One layer of the stator core for a small 50 Hz synchronous pump motor.

- Datum: the rotor's axis, with x toward the back of the core.
- The rotor is a two-pole magnet, 16 mm across. A plastic well stands round it, 20.04 mm outside at the core.
- The motor must start from rest on the plain mains field.
- Two coils sit at y ±11.5, from x 10.2 to 23.6. Their bores are 8.4 mm wide, and they are pushed on from the rotor's side.
- The finished core is 20 mm tall and must stay together while it is handled and wound coils are fitted.
- Room: x −20 to +31.9, y ±24.
- Later buried in resin, so it stays dry.
- 40 in each core, 6 million a year.

Forty layers in 20 mm means 0.5 mm sheet. I choose M400-50A electrical steel with its insulating coat, because the field reverses constantly. At its 4 W/kg grade figure, the 105 g core loses about 0.4 W.

The shape is a U. Both legs are 8 mm wide and straight to their open ends, so the coils slide over them. A 6.8 mm yoke joins them at the back.

The pole faces lie on a 20.2 mm circle, just clear of the well. Over one half of each face the gap is 0.6 mm wider. The magnet then parks off the field's axis, where the field can start it.

At this volume the sheet is stamped in a die that also stacks it. Four half-sheared dimples, 2.5 mm across and 0.25 mm high, press into the pits of the next sheet and lock the core without rivets or glue. On the top sheet, dimples would stand 0.25 mm above the 20 mm core and lock it to the next core in the die. So a step in the die punches four 2.48 mm holes right through every fortieth sheet in place of the dimples; that sheet closes the core at the top. The program builds it as `top_sheet`, and the other 39 as `result`.

The model, in CadQuery:

```python
"""Lamination. The die presses each sheet's half-sheared dimples into the pits of the next, and counts the sheets off into a closed pack."""

import math

import cadquery as cq

SHEET = 0.5
LEG_Y, LEG_W, POLE_R, POLE_STEP, POLE_X, YOKE_X, YOKE_W = 11.5, 8, 10.1, 0.6, -9, 23.9, 6.8
DIMPLE_D, DIMPLE_H, DIMPLE_X = 2.5, 0.25, (-6.3, YOKE_X + YOKE_W / 2)


def sector(outer, start, sweep, height):
    angles = [math.radians(start + sweep * k / 2) for k in range(3)]
    first, middle, last = [(outer * math.cos(a), outer * math.sin(a)) for a in angles]
    return (
        cq.Workplane("XY")
        .moveTo(0, 0)
        .lineTo(*first)
        .threePointArc(middle, last)
        .close()
        .extrude(height)
    )


DIMPLES = [(x, y) for x in DIMPLE_X for y in (LEG_Y + 0.5, -LEG_Y - 0.5)]

window = (
    cq.Workplane("XY")
    .box(2 * YOKE_X, 2 * LEG_Y - LEG_W, SHEET, centered=(True, True, False))
    .edges("|Z")
    .fillet(0.3)
)

sheet = (
    cq.Workplane("XY")
    .box(YOKE_X + YOKE_W - POLE_X, 2 * LEG_Y + LEG_W, SHEET, centered=(False, True, False))
    .translate((POLE_X, 0, 0))
    .edges("|Z")
    .fillet(1)
    .cut(window)
    .cut(cq.Workplane("XY").circle(POLE_R).extrude(SHEET))
)
for start in (30, 210):  # the wider half of each pole's gap parks the magnet where it can start
    sheet = sheet.cut(sector(POLE_R + POLE_STEP, start, 55, SHEET))

dimples = cq.Workplane("XY", origin=(0, 0, SHEET)).pushPoints(DIMPLES).circle(DIMPLE_D / 2).extrude(DIMPLE_H)
pits = cq.Workplane("XY").pushPoints(DIMPLES).circle(DIMPLE_D / 2 - 0.01).extrude(DIMPLE_H)
holes = cq.Workplane("XY").pushPoints(DIMPLES).circle(DIMPLE_D / 2 - 0.01).extrude(SHEET)

top_sheet = sheet.cut(holes)  # every fortieth: it takes the dimples below it and has none, which closes the core
result = sheet.union(dimples).cut(pits)  # the other 39
```
